- Carries three free-swinging blades under a robotic mower at 3,100 rpm.
- Datum: underside of the motor's hub, on the axis. The hub is a hexagon, 22 mm across flats with 1 mm corner radii, 9 mm high. An M6 bolt from below, with its washer 5.6 mm high, clamps the disc to it.
- Blades: 35 x 18 x 0.6 mm, pivoting 63.5 mm from the axis, 120 degrees apart. Each hangs on an M4 shoulder screw with 7 mm of thread, whose head ends 3.5 mm below its seat. Owners change them several times a season.
- A fixed guard surrounds it: a plate 7.3 mm above the datum, and a skirt that ends 11.7 mm below. No blade or screw may hang lower than the skirt.
- Loads: 17 N outward from each blade, 0.34 N m peak, and knocks from sticks and stones.
- Wet grass; it must run in balance.

Sticks and stones ask for toughness and the speed for stiffness, so the disc is nylon with 30% glass, moulded. It is fed beside the hub, which lets the melt spread outward evenly and helps the balance.

The blade seats lie 7.7 mm below the datum. The screw heads then end 11.2 mm down, half a millimetre inside the skirt. The middle of the disc is dished upward by 4.7 mm, so that the bolt's head doesn't hang below the blades.

Plastic threads would wear out with every blade change, so each pivot has a 12 mm boss with a 5.6 mm hole, 9 mm deep, for a brass insert. A rib ties each boss to the rim.

The disc is 145 mm across and 3 mm thick. An upturned rim and six radial ribs stiffen it. A hexagonal socket, 5.5 mm deep, takes the torque from the hub, and the bolt only clamps.

The part in build123d (millimetres):

```python
"""Disc. The brief's datum, the underside of the motor's hub, lies at z = 48.7 (HUB_Z)."""

import math
from build123d import *

SMALL_WALL = 3
DRAFT = 1
CLEAR = {2.9: 3.3, 3: 3.4, 3.5: 3.9, 3.9: 4.4, 4: 4.5, 6: 6.6}
CUT_Z = 40
PIVOT_R = 63.5
BLADE_ANGLES = (60, 180, 300)
DISC_R, DISH_R, PAD_R, PAD_W = 72.5, 60, 49.5, 36
INSERT, INSERT_BOSS = (5.6, 8), 12  # the M4 heat-set insert's hole and length
PAD_Z = CUT_Z + 1
DISH_Z = CUT_Z + 5.7
HUB_Z = CUT_Z + 8.7
HUB_AF = 22


def slope(degrees):
    return math.tan(math.radians(degrees))


def polar(r, degrees):
    return r * math.cos(math.radians(degrees)), r * math.sin(math.radians(degrees))


def rect(x0, x1, y0, y1, r=0):
    return [(x0, y0, r), (x1, y0, r), (x1, y1, r), (x0, y1, r)]


def hexagon(af):
    return [(*polar(af / math.sqrt(3), a), 0) for a in range(0, 360, 60)]


def outline(corners, z=0, grow=0):
    """A closed wire through corners (x, y) or (x, y, radius), moved outward by grow."""
    if sum(a[0] * b[1] - a[1] * b[0] for a, b in zip(corners, [*corners[1:], corners[0]])) < 0:
        corners = corners[::-1]
    points, up, bends = [Vector(c[0], c[1], z) for c in corners], Vector(0, 0, 1), []
    for k, corner in enumerate(corners):
        come, go = (points[k] - points[k - 1]).normalized(), (points[(k + 1) % len(points)] - points[k]).normalized()
        turn = math.atan2(come.cross(go).Z, come.dot(go))
        out = (come + go).normalized().cross(up)
        tip = points[k] + out * (grow / math.cos(turn / 2))
        r = max(corner[2] + math.copysign(1, turn) * grow, 0.2) if corner[2:] and corner[2] else 0
        run = r * abs(math.tan(turn / 2))
        bends.append((tip - come * run, tip - out * math.copysign(r / math.cos(turn / 2) - r, turn), tip + go * run) if r else (tip,))
    edges = []
    for bend, following in zip(bends, [*bends[1:], bends[0]]):
        if len(bend) == 3:
            edges.append(Edge.make_three_point_arc(*bend))
        if (following[0] - bend[-1]).length > 1e-6:
            edges.append(Edge.make_line(bend[-1], following[0]))
    return Wire(edges)


def sketch(corners, z=0, grow=0):
    return Face(outline(corners, z, grow))


def section(points):
    """A half section (radius, z) to revolve."""
    return Plane.XZ * sketch(points)


def prism(corners, z0, z1, grow=0, draft=DRAFT):
    """An outline drawn from z0 to z1, narrowing by the draft."""
    if not draft:
        return Solid.extrude(sketch(corners, z0, grow), (0, 0, z1 - z0))
    return Solid.make_loft([outline(corners, z0, grow), outline(corners, z1, grow - abs(z1 - z0) * slope(draft))], ruled=True)


def peg(spot, d, z0, z1, draft=DRAFT):
    """A round boss or hole, d across at z0, narrowing toward z1."""
    plane, high = Plane((spot[0], spot[1], z0), x_dir=(1, 0, 0), z_dir=(0, 0, z1 - z0)), abs(z1 - z0)
    return Solid.make_cone(d / 2, d / 2 - high * slope(draft), high, plane) if draft else Solid.make_cylinder(d / 2, high, plane)


def bore(spot, d, z0, z1):
    return peg(spot, d, z0, z1, 0)


def across_y(corners, y0, y1):
    """A side view (x, z) drawn from y0 to y1."""
    return Plane.XZ * prism(corners, -y0, -y1, draft=0)


def cut(solids):
    add(solids, mode=Mode.SUBTRACT)


def around(solids, angles):
    return [Rot(0, 0, a) * s for a in angles for s in (solids if isinstance(solids, list) else [solids])]


CENTRE = (0, 0)

top = PAD_Z + SMALL_WALL
with BuildPart() as disc:
    revolve(section([(0, DISH_Z), (16, DISH_Z, 20), (DISH_R, PAD_Z), (DISC_R - 0.1, PAD_Z), (DISC_R, top), (DISC_R - 0.2, top + 5), (DISC_R - 2.4, top + 5), (DISC_R - 2.6, top, 1), (DISH_R, top), (16, HUB_Z, 20), (0, HUB_Z)]))
    add(around(prism(rect(PAD_R, DISH_R + 5, -PAD_W / 2, PAD_W / 2, 4), PAD_Z, top - 1, draft=-30), BLADE_ANGLES))  # a level pad over each blade
    add(around(prism(rect(PAD_R - 2.5, PAD_R + 1, -0.7, 0.7), top - 1, PAD_Z + 0.2), BLADE_ANGLES))
    add([prism(hexagon(HUB_AF + 5.2), HUB_Z - 1, HUB_Z + 5.5), *around([peg((PIVOT_R, 0), INSERT_BOSS, top - 1, PAD_Z + 11), prism(rect(PIVOT_R, DISC_R - 1.5, -1.5, 1.5), top - 1, top + 5)], BLADE_ANGLES)])
    add(around(across_y([(13, DISH_Z + 1), (DISH_R, PAD_Z + 1), (DISC_R - 1.5, PAD_Z + 1), (DISC_R - 1.5, top + 3), (DISH_R, top + 3), (13, HUB_Z + 3)], -0.9, 0.9), range(30, 360, 60)))
    cut([prism(hexagon(HUB_AF + 0.15), HUB_Z, HUB_Z + 6, draft=-0.5), bore(CENTRE, CLEAR[6], PAD_Z, HUB_Z), *around(bore((PIVOT_R, 0), INSERT[0], PAD_Z, PAD_Z + INSERT[1] + 1), BLADE_ANGLES)])

result = disc.part
```
